Each leg of a 21 kg drone ends in an upright strip of aluminium, 20 by 5 mm, whose lower end is to stand 5 mm above the ground. A foot must spread its load on grass and soft soil, up to 230 N when the aircraft lands at 3 g, and must not snag as it slides. It lives outdoors from -20 to 45 °C, and gets wet and scuffed; four go on each aircraft, so 160 are needed a year.

Grass and soft soil call for area. A 60 mm disc has 2,800 mm², so 230 N presses with 0.08 MPa. Its edges are rounded by 1 mm so that they slide over grass.

PA12 is tough in the cold and takes scuffing. At 160 a year, powder printing makes the disc and its socket as one piece without a tool, built with the sole down.

The disc is 3 mm thick. A low cone rises from it to the socket and carries the load from the leg out toward the rim. The socket's pocket is 20.3 × 5.3 mm, which leaves a 0.15 mm glue line round the strip, and it holds the leg over 12 mm of its height. Its walls are 3.35 mm thick. The 5 mm of nylon under the strip's end is the part that wears.

The part in build123d (millimetres):

```python
"""Foot."""

from build123d import *

LEG_T = 5
LEG_FOOT_W = 20
FOOT_D, FOOT_T, FOOT_H, FOOT_SOLE = 60, 3, 17, 5
UP = (Align.CENTER, Align.CENTER, Align.MIN)
CUT = Mode.SUBTRACT

with BuildPart() as foot:
    Cylinder(FOOT_D / 2, FOOT_T, align=UP)
    fillet(foot.edges().filter_by(GeomType.CIRCLE), 1)
    with Locations((0, 0, FOOT_T)):
        Cone(FOOT_D / 2 - 4, 8, 3, align=UP)
    with BuildSketch(Plane.XY.offset(1)):
        RectangleRounded(LEG_FOOT_W + 7, LEG_T + 7, 4)
    extrude(amount=FOOT_H - 1)
    with Locations((0, 0, FOOT_SOLE)):
        Box(LEG_FOOT_W + 0.3, LEG_T + 0.3, FOOT_H, align=UP, mode=CUT)

result = foot.part
```
